A push rod tilts the frame that carries a mower's cutting deck. Two equal arms link the rod's eye to the frame's cross tube; please design the arm. That makes 8,000 a year.

Take the tube's axis as datum, with X forward and Z up. The tube is 24 mm in diameter and runs across the machine. The eye's 10 mm pin is 27 mm behind it and 69 mm above. The eye is 20 mm wide and sits on the machine's centre line, with one arm on each side.

The rod pushes and pulls with 2,000 N, nearly level, and the frame swings through 18 degrees. Another plate stands 22 mm in front of the tube's axis, so keep behind it. Rain and grass reach this place.

Each arm takes half the rod's force, 1,000 N, at 69 mm from the tube. That is a flat lever loaded in its own plane, so I laser-cut it from 4 mm S355 and weld it round the tube. The frame is coated as a whole.

The arm is widest where the moment is greatest. Just above the tube it is about 45 mm across: 1,000 N x 57 mm on 4 x 45² / 6 = 1,350 mm3 gives 42 MPa. From there it tapers towards the pin. Around the 10.2 mm pin hole at least 7 mm of steel is left, and the pin presses with 1,000 / (10 x 4) = 25 MPa.

The tube's hole is 24.3 mm, so the arm slides along to its place before welding. The front edge ends 20 mm ahead of the tube's axis, 2 mm short of the plate there.

The model, in CadQuery:

```python
"""Lift arm. X is forward and Z up; the cross tube's axis lies at X 289, Z 195, and the middle of the plate at Y 0."""

import math
import cadquery as cq

PLATE = 4
ARM_PIN = (262, 264)
PIVOT = (289, 85)
CROSS_Z = 195
CROSS_D = 24


def corners(points):
    """The start and end of the arc at each corner (u, v, radius)."""
    for a, b, c in zip([points[-1], *points], points, [*points[1:], points[0]]):
        p = cq.Vector(*b[:2])
        come = (p - cq.Vector(*a[:2])).normalized()
        go = (cq.Vector(*c[:2]) - p).normalized()
        run = b[2] * math.tan(come.getAngle(go) / 2)
        start, end = p - come * run, p + go * run
        yield (start.x, start.y), (end.x, end.y)


def shape(plane, points):
    """The closed outline with its corners rounded."""
    first, *others = corners(points)
    outline = cq.Workplane(plane).moveTo(*first[1])
    for start, end in [*others, first]:
        outline = outline.lineTo(*start).tangentArcPoint(end, relative=False)
    return outline.close()


(x0, z0), (x1, z1) = (PIVOT[0], CROSS_Z), ARM_PIN

result = (
    shape("XZ", [(x0 - 16, z0 - 20, 14), (x0 + 20, z0 - 20, 14), (x0 + 20, z0 + 12, 20), (x1 + 10, z1 + 13, 10), (x1 - 16, z1 + 13, 10), (x0 - 24, z0 + 5, 30)])
    .moveTo(x0, z0)
    .circle((CROSS_D + 0.3) / 2)
    .moveTo(x1, z1)
    .circle(10.2 / 2)
    .extrude(PLATE / 2, both=True)
)
```
